- Job: hollow outer link of a 20 kg collaborative robot arm, from the roll joint (J4) to the wrist joint (J5).
- Datum: centre of the root face, on the J4 axis. J5 crosses that axis squarely 610 mm ahead.
- Root: Ø120 spigot, twelve M6 and a 6 mm dowel on Ø132, O-ring of 150 mm bore. The J4 motor's tail, Ø74, reaches 11 mm inside; its plug socket, within 44 mm of the axis, reaches 22 mm.
- J5 reducer: seat 112 mm to one side, facing the J4 axis; spigot Ø90, eight M4 and a 4 mm dowel on Ø102. Its seal ring needs a Ø118 bore, 18 mm deep, with an O-ring at the mouth and six M3 on Ø128. The motor reaches 92 mm behind the seat.
- A Ø140 collar centred on the J4 axis sweeps round J5 out to 168 mm. A socket on its side, 135 mm out, stands 11 mm proud.
- Covers: one 148 × 244 mm, 178 mm to the motor's side; one oval, 216 × 120 mm, 144 mm ahead and 42 mm to the other side, slanted 19°.
- A 19 mm harness runs inside, with a tie and an earth point by the oval cover.
- Peaks: 882 N·m bending, 329 N·m twist. Washed down; 800 a year.

The collar's sweep decides the shape. A straight tube would block it, so the forearm leaves the root on the J4 axis and bows to the motor's side, passing the collar with about 18 mm to spare. The collar's socket clears by only about 13 mm, and a plug in it strikes the tube. People work beside this arm, and a finger needs 25 mm (ISO 13854). So I ask the designer of the arm's safety controller to hold J5 within ±150° of straight, which keeps collar and socket over 25 mm off the tube, and to count plugs and their leads as part of the tool. That does not spare a hand, which needs 100 mm, nor a finger under the wrist housing's lip, which still passes about 10 mm from the tube, 85 mm from J5. So I ask that the controller also hold any squeeze to 140 N (ISO/TS 15066), at the lip 140 × 0.085 = 12 N·m on J5's torque sensor beyond what the load needs. This is still to be proved with a force gauge, before people work beside the arm. All three safeguards lie in the controller and change nothing in this casting; the arm must not run without them.

At 800 a year I sand cast it in A356 round one core; a bowed, closed tube cannot be milled from solid in any sensible way. Root, reducer seat and both openings are symmetrical about one plane, which becomes the parting plane.

The tube tapers from 85 mm radius and has a 6 mm wall. Just short of the opening at J5, where it is 89 mm across and still closed, even the full 882 N·m gives only 882,000 / 30,400 = 29 MPa. The sections cut by the two covers' openings are weaker in twist; their rims are 15 mm thick, and they are the places to test.

The root flange is 18 mm thick for 11 mm of M6 engagement. Two ears in the oval opening carry the harness tie and the earth lug, within reach of a hand. The four faces are milled after casting, then the outside is painted.

The model, in build123d:

```python
"""Forearm. x runs along the J4 axis toward J5, and the root face lies at x = 270, not at the origin; the J5 motor is on the -y side."""

import math
from collections import namedtuple
from dataclasses import dataclass
from functools import cache
from build123d import *

FOREARM_LENGTH = 880
WRIST_FACE = 76
STOCK, CAST_FILLET = 3, 3  # left on cast faces that are machined; in cored corners
FIT = 0.03
LEAD = 0.5  # lead-in chamfer
PILOT, PILOT_PLAY = 3, 0.12  # length of a spigot, and its play in a register, which lets the dowel beside it enter
REAM_STOCK, REAM_RUNOUT = 0.2, 1
SQUEEZED = 0.85
GROOVE = (2.5, 1.55)
SPACER = 10
SPACER_D = 6
PITCH = {3: 0.5, 4: 0.7, 5: 0.8, 6: 1, 8: 1.25, 10: 1.5, 12: 1, 16: 2}  # M12 is the fine thread of fittings
EAR, EAR_INSET, EAR_SINK, EAR_SPOT = 14, 10, 5, 16  # ears in the openings, for an earth lug or a harness tie: width, hole from the edge, depth and diameter of the spot face
MARK = (2.5, 7, 1.5)  # zero notches: width, length, depth
DOWN = (Align.CENTER, Align.CENTER, Align.MAX)


def cos(angle):
    return math.cos(math.radians(angle))


def sin(angle):
    return math.sin(math.radians(angle))


def frame(origin, z, x):
    return Plane(origin, x_dir=x, z_dir=z).location


def ring(pcd, count, z=0, start=None):
    """Places on a bolt circle, astride the x axis unless a start angle is given."""
    start = 180 / count if start is None else start
    return [Pos(pcd / 2 * cos(start + 360 * k / count), pcd / 2 * sin(start + 360 * k / count), z) for k in range(count)]


Bolts = namedtuple("Bolts", "pcd count m length pin", defaults=[0])  # pin: angle of the dowel that clocks the ring; it is as thick as the screws
Washer = namedtuple("Washer", "waves thick width fitted free newtons")


@dataclass(frozen=True)
class Tail:
    """What drives of two sizes share: cable bore, rotor bearing, brake, encoder, tail cap, socket and sensor boards."""
    name: str
    bore: float
    sleeve: tuple  # diameter, wall
    bundle: float  # bore of cable bush and tail cap
    bearing: tuple  # bore, diameter, width
    spring: Washer
    brake: tuple  # diameter, length, N m, name
    reader: tuple  # radial, across, high
    cap: tuple  # diameter, thickness behind the encoder, radius of the mouth
    socket: tuple  # high, wide, long, lead hole
    board: tuple  # bore, diameter
    m: int  # screws of shaft, housing and brake
    long: int
    short: int
    foot: float  # flange of the motor housing
    wall: float

    ledge = property(lambda t: round(t.bearing[1] - 2 * t.spring.width))  # bore behind the wave washer, which centres the brake
    tail_bore = property(lambda t: t.sleeve[0] - 2 * t.sleeve[1] + SLEEVE_SKIM)
    sleeve_seat = property(lambda t: t.sleeve[0] - SLEEVE_SKIM)
    cap_height = property(lambda t: t.reader[2] + 1 + t.cap[1])
    board_pcd = property(lambda t: sum(t.board) / 2)


SMALL = Tail("small", 29, (27, 1.5), 21, (35, 44, 5), Washer(4, 0.4, 1.8, 1.5, 2.5, 38), (72, 13, 1.5, "small"), (11, 22, 6), (74, 2.5, 3), (11, 28, 28, 5), (26, 49), 3, 16, 10, 5, 2.5)
WINDING_GAP = 2.5
SLEEVE_SKIM = 0.5
BUSH_SEAT = 4
Flexure = namedtuple("Flexure", "d height web root tip slot spoke")  # the spokes run from radius root to tip, between slots
WELL = 5  # depth of the recess in the hub in which boards and bush stand


@dataclass(frozen=True)
class Size:
    """One size of drive. z = 0 is the seat of the reducer's flange; the output looks up."""
    size: int
    ratio: int
    tail: Tail
    flange: tuple  # diameter, thickness
    body: float
    depth: float
    output: tuple  # diameter, height
    nose: float  # the reducer's hollow input shaft
    nose_bolts: Bolts
    case_bolts: Bolts
    hub_bolts: Bolts
    rim_bolts: Bolts
    stator: tuple  # diameter, stack, end winding, bore
    rotor_bore: float
    housing_pcd: float
    sensor: Flexure
    pad_hole: float  # cored in the link, round the sensor's hub screws
    room: float  # counterbore round the reducer
    seal_width: float

    stack_top = property(lambda s: -s.depth - 4 - s.stator[2])
    stack_end = property(lambda s: s.stack_top - s.stator[1])
    floor = property(lambda s: s.stack_end - s.stator[2] - 1)
    pocket = property(lambda s: s.stack_end - s.stator[2] - WINDING_GAP)
    bearing_top = property(lambda s: s.floor + s.tail.spring.fitted - 0.5)
    back = property(lambda s: s.floor - s.tail.bearing[2] - 3)
    brake_end = property(lambda s: s.back - s.tail.brake[1])
    end = property(lambda s: s.brake_end - s.tail.reader[2])
    cap_back = property(lambda s: s.brake_end - s.tail.cap_height)
    nose_engaged = property(lambda s: 2 * s.nose_bolts.m - 1)
    nose_top = property(lambda s: s.nose_bolts.length - s.nose_engaged - s.depth)
    shell = property(lambda s: s.stator[0] / 2 + s.tail.wall)
    lead_z = property(lambda s: (s.stack_end + s.pocket) / 2)
    web_top = property(lambda s: s.output[1] + s.sensor.web)
    well_z = property(lambda s: s.web_top - WELL)
    well_radius = property(lambda s: s.tail.board_pcd / 2 + SPACER_D / 2 + LEAD)
    link = property(lambda s: s.output[1] + s.sensor.height)
    pilot = property(lambda s: 2 * s.sensor.tip + 5)
    register = property(lambda s: s.body + PILOT_PLAY)  # the reducer's spigot is as sold
    mouth = property(lambda s: s.output[1] - 3)
    seal_z = property(lambda s: s.output[1] + 2)
    seal_top = property(lambda s: s.seal_z + s.seal_width)
    seal_bore = property(lambda s: s.room - 2)
    sleeve_top = property(lambda s: s.well_z - BUSH_SEAT)
    board_z = property(lambda s: s.well_z + SPACER)


S25 = Size(25, 100, SMALL, flange=(114, 9), body=90, depth=21, output=(76, 21), nose=44, nose_bolts=Bolts(37, 4, 3, 40),
           case_bolts=Bolts(102, 8, 4, 16), hub_bolts=Bolts(57, 12, 4, 20, 15), rim_bolts=Bolts(91, 8, 4, 16),
           stator=(70, 14, 5, 51), rotor_bore=40, housing_pcd=82, sensor=Flexure(104, 15, 14, 27.5, 38.5, 3, 2.3), pad_hole=72, room=118, seal_width=6)
RING_ENGAGED = 8
HUB_SEAT = frame((FOREARM_LENGTH, -WRIST_FACE - S25.link, 0), (0, 1, 0), (1, 0, 0))
SEAT_THICK = {58: 23, 45: 23, 25: 10}
RIM = 16
RIM_THICK = 15
COVER_LUG = 6
COVER_SCREW = 16
OVAL_SLANT = 19
OVAL_LID = frame((414, 42, 0), (sin(OVAL_SLANT), cos(OVAL_SLANT), 0), (cos(OVAL_SLANT), -sin(OVAL_SLANT), 0))
TIP_LID = frame((FOREARM_LENGTH, -178, 0), (0, -1, 0), (1, 0, 0))
OVAL_EARS = {"tie": 70, "earth": -70}
OVAL, OVAL_SCREWS = (108, 60), (24, 71, 109, 156)  # half axes; angles of the screws on one side
TIP, TIP_SCREWS = (74, 96), (27, 78, 112, 136, 160)  # radius round the wrist axis, stretch toward the elbow
ROOT_END = 270
ROOT_BOLTS = Bolts(132, 12, 6, 25, 15)
ROOT_GRIP = 14
ROOT_SPIGOT, ROOT_SEAL, FOREARM_FLANGE, FOREARM_MOUTH = 120, 150, 18, 110
FOREARM_PAD = frame((ROOT_END, 0, 0), (-1, 0, 0), (0, 1, 0))
FOREARM_WALL, FOREARM_BLEND = 6, 12
FOREARM_ROWS = [(ROOT_END - STOCK, 0, 85), (315, -3, 79), (365, -15, 71), (420, -33, 63), (475, -53, 56), (530, -73, 51),
                (585, -94, 48), (640, -114, 46), (695, -130, 45), (750, -141, 44), (800, -147, 42), (860, -150, 36)]  # x, y, radius; the collar would pass at only 18, so the safety controller has to hold J5 within 150 degrees of straight
OVAL_BOSS = [(25, 0, 107, 59), (0, 0, 109, 61), (-30, -5, 108, 56), (-72, -12, 96, 38)]  # height, shift, half axes
WRIST_HUB = [(-100, 75, 0), (-84, 75, 0), (-62, 75, 14), (-32, 75, 68), (0, 75, 96), (30, 72, 100)]  # height over the tip cover's face, radius, stretch


def broken(points):
    """A closed outline of (r, z) points; a third number chamfers that corner, whatever its sign: turned() takes out the negative ones first and rounds those corners itself."""
    points = [p for p, q in zip(points, points[1:] + points[:1]) if p[:2] != q[:2]]
    out = []
    for before, p, after in zip(points[-1:] + points, points, points[1:] + points[:1]):
        if len(p) == 2:
            out.append(p)
        else:
            out += [tuple(a + (b - a) * abs(p[2]) / math.dist(p[:2], q[:2]) for a, b in zip(p[:2], q)) for q in (before, after)]
    return out


def round_corners(points):
    return [p for p in points if len(p) == 3 and p[2] < 0]


def turned(points):
    rounds = round_corners(points)
    with BuildPart() as part:
        with BuildSketch(Plane.XZ) as section:
            with BuildLine():
                Polyline(*broken([p[:2] if p in rounds else p for p in points]), close=True)
            make_face()
            for r, z, radius in rounds:
                fillet(section.vertices().sort_by_distance((r, z))[0], -radius)
        revolve(axis=Axis.Z)
    return part.part


def tube(bore, d, z0, z1):
    return turned([(bore / 2, z0), (d / 2, z0), (d / 2, z1), (bore / 2, z1)])


def sink(places, d, depth, above=0):
    """Flat-bottomed holes, from each place down."""
    with Locations(*[at * Pos(0, 0, above) for at in places]):
        Cylinder(d / 2, depth + above, align=DOWN, mode=Mode.SUBTRACT)


def tap_drill(m, pitch=None):
    return math.ceil(10 * (m - (pitch or PITCH[m])) - 0.01) / 10


def thread_depth(m, engaged):
    return math.ceil(engaged + 1.5 * PITCH[m])


def tap(places, m, engaged):
    """Blind tapped holes for screws that go in so far."""
    depth, core = thread_depth(m, engaged), tap_drill(m) / 2
    end = depth + 2 * PITCH[m]
    hole = turned([(0, 1), (m / 2, 1), (m / 2, -depth), (core, -depth), (core, -end), (0, -end - core * sin(20) / cos(20))])
    with Locations(*places):
        add(hole, mode=Mode.SUBTRACT)


def ream(places, d, depth):
    sink(places, d, depth)
    sink(places, d - REAM_STOCK, depth + REAM_RUNOUT)


def on(at, places):
    return [at * p for p in places]


def bolt_ring(bolts, z=0, start=None):
    return ring(bolts.pcd, bolts.count, z, start)


def dowel(bolts, z=0):
    return ring(bolts.pcd, 1, z, bolts.pin)[0]


def dowel_hole(bolts, tight):
    """Diameter and depth: a dowel is pressed to the floor of one piece, and slips into the other."""
    return (bolts.m, bolts.m) if tight else (bolts.m + FIT, bolts.m + 1)


def mark(radius, angle=0):
    """The middle of the round floor of a zero notch."""
    return Rot(0, 0, angle) * Pos(radius - MARK[2] + MARK[0] / 2, 0)


def zero_notch(at):
    """With an axis at zero, the notches of its two links take one key."""
    width, length, _ = MARK
    with BuildPart(mode=Mode.PRIVATE) as notch:
        with BuildSketch(Plane(at * Pos(width, 0))):
            SlotCenterToCenter(2 * width, width)
        extrude(amount=-length)
    add(notch.part, mode=Mode.SUBTRACT)


def with_ears(core, ears, thick=RIM_THICK - EAR_SINK):
    """The core of an opening, less the ears that stand in it; the x of each points to the rim."""
    with BuildPart() as hollow:
        add(core)
        for at in ears:
            with BuildSketch(Plane(at * Pos(EAR_INSET, 0, -thick))):
                SlotCenterToCenter(2 * EAR_INSET, EAR)
            extrude(amount=thick + EAR_SINK + STOCK + 2, mode=Mode.SUBTRACT)
    return hollow.part


def machine_ears(ears):
    sink(ears, EAR_SPOT, 0, EAR_SINK + STOCK + 1)
    tap(ears, 5, RIM_THICK - EAR_SINK)


def creases(part):
    """Edges in which two curved faces meet."""
    curved = [f.edges() for f in part.faces() if f.geom_type != GeomType.PLANE]
    return [e for e in part.edges() if sum(any(e.is_same(x) for x in edges) for edges in curved) == 2]


def closed(points):
    return Face(Wire(Edge.make_spline([Vector(p) for p in points], periodic=True, parameters=list(range(len(points) + 1)))))


def lofted(sections):
    with BuildPart() as part:
        loft(sections)
    return part.part


def ellipse(a, b):
    with BuildSketch() as sketch:
        Ellipse(a, b)
    return sketch.face()


def egg_point(radius, stretch, angle):
    return radius * cos(angle) - stretch * sin(angle / 2) ** 6, radius * sin(angle)


def egg(z, radius, stretch):
    return closed([(*egg_point(radius, stretch, a), z) for a in range(0, 360, 30)])


def cored_hole(at, d, depth):
    return at * tube(0, d, -depth, STOCK + 1)


def cast(skin, hollows):
    add(skin)
    for hollow in hollows:
        add(hollow, mode=Mode.SUBTRACT)


def groove(at, bore):
    add(at * tube(bore, bore + 2 * GROOVE[0], -GROOVE[1], 1), mode=Mode.SUBTRACT)


def seat_core(at, s, mouth):
    wide, narrow, top, low = s.seal_bore / 2 - STOCK, s.body / 2 - STOCK, mouth + STOCK + 1, -SEAT_THICK[s.size] - 1
    return at * turned([(0, top), (wide, top), (wide, STOCK), (narrow, STOCK), (narrow, low), (0, low)])


def register_end(s):
    return -SEAT_THICK[s.size] - 2 * CAST_FILLET


def ring_screws(s, z=0):
    return ring(s.room + 10, 6, z)


def seat_holes(at, s):
    tap(on(at, bolt_ring(s.case_bolts)), s.case_bolts.m, s.case_bolts.length - s.flange[1])
    ream([at * dowel(s.case_bolts)], *dowel_hole(s.case_bolts, tight=True))


def machine_seat(at, s, mouth, room, d, zero):
    """End face, counterbore, register and holes for a reducer and for its seal ring."""
    face, low, ringed = at * Pos(0, 0, mouth), register_end(s), room == s.room
    edge = mouth - GROOVE[1] * ringed
    sink([face], d + 12, 0, STOCK + 1)
    add(at * turned([(0, mouth + 1), (room / 2 + LEAD, mouth + 1), (room / 2 + LEAD, edge), (room / 2, edge - LEAD), (room / 2, 0),
                     (s.register / 2, 0, LEAD), (s.register / 2, low), (0, low)]), mode=Mode.SUBTRACT)
    seat_holes(at, s)
    if ringed:
        groove(face, room)
        tap(on(face, ring_screws(s)), 3, RING_ENGAGED)
    zero_notch(face * zero)


COVER_ENGAGED = COVER_SCREW - COVER_LUG - SQUEEZED


def oval_screws():
    return [Pos((OVAL[0] - RIM / 2) * cos(a), side * (OVAL[1] - RIM / 2) * sin(a)) for side in (1, -1) for a in OVAL_SCREWS]


def tip_screws():
    return [Pos(*egg_point(TIP[0] - RIM / 2, TIP[1], side * a)) for side in (1, -1) for a in TIP_SCREWS]


HUB_ZERO = mark(WRIST_HUB[0][1], -90)


def forearm_tube(wall):
    return lofted([frame((x, y, 0), (1, 0, 0), (0, 0, -1)) * Face(Wire.make_circle(r - wall)) for x, y, r in FOREARM_ROWS])


@cache
def forearm_skin():
    with BuildPart() as skin:
        add(forearm_tube(0))
        add(lofted([TIP_LID * egg(*row) for row in WRIST_HUB]))
        add(lofted([OVAL_LID * Pos(x, 0, z) * ellipse(a, b) for z, x, a, b in OVAL_BOSS]))
        fillet(creases(skin.part), FOREARM_BLEND)
        split(bisect_by=Plane(TIP_LID).offset(STOCK), keep=Keep.BOTTOM)
        sink([OVAL_LID * Pos(0, 0, STOCK)], 2 * OVAL[0] + 50, 0, 40)
        sink([HUB_SEAT * Pos(0, 0, S25.mouth + STOCK)], 2 * TIP[0] + 40, 0, 40)
    return skin.part


def forearm_room():
    with BuildPart() as room:
        add(forearm_tube(FOREARM_WALL))
        add(lofted([TIP_LID * egg(z, radius - FOREARM_WALL, 0.88 * stretch) for z, radius, stretch in WRIST_HUB]))
        split(bisect_by=Plane(FOREARM_PAD).offset(-FOREARM_FLANGE), keep=Keep.BOTTOM)
        split(bisect_by=Plane(TIP_LID).offset(-RIM_THICK), keep=Keep.BOTTOM)
        sink([OVAL_LID], 2 * OVAL[0] + 80, RIM_THICK, 40)
        sink([HUB_SEAT], 2 * TIP[0] + 24, SEAT_THICK[25], 60)
        fillet(room.faces().filter_by(Plane.YZ).edges(), CAST_FILLET)
    return room.part


def oval_window():
    return ellipse(OVAL[0] - RIM, OVAL[1] - RIM)


def tip_window():
    return egg(0, TIP[0] - RIM, TIP[1] - 6)


def oval_ears():
    a, b = OVAL[0] - RIM, OVAL[1] - RIM
    return {use: OVAL_LID * frame((a * cos(t), b * sin(t), -EAR_SINK), (0, 0, 1), (b * cos(t), a * sin(t), 0)) * Pos(-EAR_INSET, 0) for use, t in OVAL_EARS.items()}


def forearm_hollows():
    oval, tip = [lid * Pos(0, 0, -depth) * Solid.extrude(window, (0, 0, depth + STOCK + 1)) for lid, window, depth in ((OVAL_LID, oval_window(), 50), (TIP_LID, tip_window(), RIM_THICK + 0.5))]
    return [forearm_room(), cored_hole(FOREARM_PAD, FOREARM_MOUTH, FOREARM_FLANGE + 1), seat_core(HUB_SEAT, S25, S25.mouth), with_ears(oval, oval_ears().values()), tip]


with BuildPart() as forearm:
    cast(forearm_skin(), forearm_hollows())
    split(bisect_by=Plane(FOREARM_PAD), keep=Keep.BOTTOM)
    sink([FOREARM_PAD], ROOT_SPIGOT, PILOT + 1)
    groove(FOREARM_PAD, ROOT_SEAL)
    tap(on(FOREARM_PAD, bolt_ring(ROOT_BOLTS, start=0)), ROOT_BOLTS.m, ROOT_BOLTS.length - ROOT_GRIP)
    ream([FOREARM_PAD * dowel(ROOT_BOLTS)], *dowel_hole(ROOT_BOLTS, tight=True))
    machine_seat(HUB_SEAT, S25, S25.mouth, S25.room, 2 * TIP[0], HUB_ZERO)
    split(bisect_by=Plane(TIP_LID), keep=Keep.BOTTOM)
    sink([OVAL_LID], 2 * OVAL[0] + 30, 0, STOCK + 1)
    tap(on(TIP_LID, tip_screws()) + on(OVAL_LID, oval_screws()), 4, COVER_ENGAGED)
    machine_ears(oval_ears().values())

result = forearm.part
```
